Seal the lid of a mower's front electronics housing against hose jets, IP45. The lid is screwed down at 13 points and comes off for repairs.

- The seal lies in a groove 0.8 mm deep in the housing's rim. The lid stops 1.2 mm above the rim on hard bosses.
- The groove runs from 1.5 mm inside to 2.9 mm outside this outline (x, ±y, corner radius, in mm from the mower's rear axle and centreline): −378, 132, R9; −364, 146, R9; −364, 196, R28; −300, 196, R28; −300, 140, R12; −152, 134, R20; −108, 82, R15.
- The screws stand outside the groove.
- Both faces are moulded plastic, so the closing force must stay low.
- It must stay in place while the lid is off.
- 3,000 a year.

Groove and stop leave 0.8 + 1.2 = 2.0 mm under the lid. A closed-cell foam ring 3 mm thick is squeezed by a third, which takes up waviness in two moulded rims without bowing them between screws. Solid rubber would need far more force for the same squeeze.

The ring is 4 mm wide, from 1.3 mm inside to 2.7 mm outside the outline. That leaves 0.2 mm to each side of the groove, so it can be laid in by hand. It is one closed piece with no joint to leak, and no screw passes through it.

It is cut from self-adhesive sheet on a steel-rule die, a cheap tool for 3,000 a year. The adhesive keeps it in the groove when the lid comes off.

The part in FreeCAD (millimetres):

```python
"""Front gasket."""

import math

import FreeCAD as App
import Part
from FreeCAD import Vector


def mirrored(half):
    """A whole plan from its half at +y, which runs from front to rear."""
    return [(x, -y, radius) for x, y, radius in half] + half[::-1]


FRONT_NOSE, FRONT_BACK = -378, -108
FRONT_PLAN = mirrored([(FRONT_NOSE, 132, 9), (-364, 146, 9), (-364, 196, 28), (-300, 196, 28), (-300, 140, 12), (-152, 134, 20), (FRONT_BACK, 82, 15)])
GASKET = 3
GASKET_IN = -1.3
GASKET_OUT = 2.7


def grown(points, grow):
    """Counterclockwise corners (x, y, radius), offset outward."""
    spots = [Vector(x, y, 0) for x, y, _ in points]
    corners = []
    for k, (_, _, radius) in enumerate(points):
        a = (spots[k] - spots[k - 1]).normalize()
        b = (spots[(k + 1) % len(spots)] - spots[k]).normalize()
        tip = spots[k] + (a + b).cross(Vector(0, 0, 1)) * (grow / (1 + a.dot(b)))
        corners.append((tip, radius + grow * math.copysign(1, a.cross(b).z)))
    return corners


def rounded(corners):
    """Each corner as the start, middle and end of its arc."""
    arcs = []
    for k, (tip, radius) in enumerate(corners):
        a = (tip - corners[k - 1][0]).normalize()
        b = (corners[(k + 1) % len(corners)][0] - tip).normalize()
        half = math.acos(max(-1, min(a.dot(b), 1))) / 2
        reach = radius * math.tan(half)
        middle = tip + (b - a).normalize() * (radius / math.cos(half) - radius)
        arcs.append((tip - a * reach, middle, tip + b * reach))
    return arcs


def outline(points, grow):
    """A face through corners, offset outward by grow."""
    corners, edges = rounded(grown(points, grow)), []
    for corner, following in zip(corners, corners[1:] + corners[:1]):
        edges.append(Part.Arc(*corner).toShape())
        edges.append(Part.makeLine(corner[-1], following[0]))
    return Part.Face(Part.Wire(edges))


outer = outline(FRONT_PLAN, GASKET_OUT).extrude(Vector(0, 0, GASKET))
inner = outline(FRONT_PLAN, GASKET_IN).extrude(Vector(0, 0, GASKET))

result = outer.cut(inner)
Part.show(result)
```
